Design the insulation between copper and iron in the slots of a small 220 V, 400 Hz motor. Each motor has 12 slots and we build 3,000 motors a year, so 36,000 pieces are needed.

- The slot is 60 mm long and 5.7 mm deep. It is 4.7 mm wide under the tooth tips and 7.8 mm wide at its flat floor, where the corners have a 1 mm radius.
- Each slot takes 46 conductors of 0.6 mm enamelled wire, which is 13 mm2 of copper in about 35 mm2.
- The coils run straight for 3 mm beyond each end of the iron before they turn, and must be insulated that far.
- A separate wedge closes the slot's mouth. Its legs reach 2.5 mm down from the tooth tips, inside this part.
- The piece slides in from the end of the slot before the coils. Everything is then soaked in varnish and baked, and the motor runs hot for hours.

Copper must not touch the iron anywhere along the slot, and every bit of insulation takes room from the wire. The liner is therefore a single strip of aramid paper, which stands the baking and the running heat. It is cut to size and creased hot into a U.

At 0.25 mm thick it takes about 4.4 of the slot's 35 mm2. The supply's peak of 311 V puts 311 / 0.25 = 1.2 kV on each millimetre of paper, less than a tenth of what aramid stands.

The outside follows the slot's walls and floor. The corners are 1 mm outside and 0.75 mm inside, three times the thickness, so the paper bends without cracking.

The legs run right up to the tooth tips. The wedge can then lap 2.5 mm inside them and leave no bare wall between the two papers. The liner is 66 mm long, so 3 mm stands out at each end and covers the iron's sharp edge until the coils turn.

CAD program (CadQuery, mm):

```python
"""Slot liner."""

from math import cos, radians, tan
import cadquery as cq

STACK_H = 60
SLOTS = 12
SLOT_FROM = 13.8
SLOT_TO = 19.5
SLOT_R = 1
TOOTH_W = 2.6
LINER_T = 0.25
CUFF = 3


def slot_corners(start, end, inset):
    """The corners of a slot between parallel teeth, from the radius start to end, less inset at its walls."""
    lean = radians(180 / SLOTS)
    side = [(x, x * tan(lean) - (TOOTH_W / 2 + inset) / cos(lean)) for x in (start, end)]
    return [(x, -y) for x, y in side] + side[::-1]


def slot_prism(start, inset=0):
    """A stator slot from the radius start outward, less inset at its walls and floor, as long as the liner."""
    return (
        cq.Workplane("XY")
        .workplane(offset=-CUFF)
        .polyline(slot_corners(start, SLOT_TO - inset, inset))
        .close()
        .extrude(STACK_H + 2 * CUFF)
        .edges("|Z and >X")
        .fillet(SLOT_R - inset)
    )


outside = slot_prism(SLOT_FROM)
inside = slot_prism(SLOT_FROM, LINER_T)

result = outside.cut(inside)
```
